The front wheel that tensions a rubber track sits in a fork; this is one of its two identical arms. Zero is the wheel's axle.

At the rear the arm joins the front face of a 12.7 mm cross plate, 109.3 behind zero and 60 high where they meet. At zero it holds the M12 end of the axle, with a 24 mm washer and nut outside and a 35 mm ring inside. The ring stands 0.3 clear of the arm until the nut draws the arm onto it. The wheel goes in from the front, complete with axle and bearings. The track curls round it at a radius of 106.

Loads per arm, none of them frequent: 5.6 kN rearward when the track strikes a kerb (an estimate), 940 N upward when half the laden machine rests on the wheel, and 400 N sideways in a turn, with the clamped axle keeping both arms parallel. Mud throughout. We build 240 arms a year.

The wheel arrives complete from the front, so the axle needs an open slot, and the track's pull then presses it into the closed end. That makes the arm a flat profile: laser-cut S235, 4.76 thick, welded to the cross plate.

The slot is 12.5 wide for the M12 end, with a lead-in at its mouth. Its closed end lies 6 behind the axle's centre, so the axle seats at zero.

The root is 56 high, which leaves 2 of the cross plate above and below for the weld. There the upward load gives 940 × 109 / 2,490 = 41 MPa. Sideways, with the ends held parallel, 400 × 109 / 2 on a modulus of 211 mm³ gives 103 MPa. The nut, drawing the arm 0.3 onto the ring, adds a standing 3 × 210,000 × 4.76 × 0.3 / 109² = 76 MPa. Together that is 220, only just under the 235 MPa yield. The kerb blow presses the slot's end with 5,600 / (12 × 4.76) = 98 MPa.

The arm tapers to 48 high and ends 24 ahead of the axle, which backs the washer above and below the slot.

CAD program (CadQuery, mm):

```python
"""Fork arm."""

import cadquery as cq

PLATE = 4.76
BRIDGE_T = 12.7
PITCH = 60
LINKS = 45
TEETH = 12
WHEELBASE = (LINKS - TEETH) * PITCH / 2
SLOT_W = 12.5
BRIDGE_Y = 868
ARM_ROOT = 28
ARM_TIP = 24
AXLE_THREAD = 12

root, tip, half = BRIDGE_Y + BRIDGE_T - WHEELBASE, 24, SLOT_W / 2

arm = (
    cq.Workplane("XY")
    .polyline([(root, -ARM_ROOT), (tip, -ARM_TIP), (tip, ARM_TIP), (root, ARM_ROOT)])
    .close()
    .extrude(PLATE)
    .edges("|Z and >X")
    .fillet(14)
)

slot = (
    cq.Workplane("XY")
    .moveTo(tip, half + 2)
    .lineTo(tip - 3, half)
    .lineTo(-AXLE_THREAD / 2 + half, half)
    .threePointArc((-AXLE_THREAD / 2, 0), (-AXLE_THREAD / 2 + half, -half))
    .lineTo(tip - 3, -half)
    .lineTo(tip, -half - 2)
    .close()
    .extrude(PLATE)
)

result = arm.cut(slot)
```
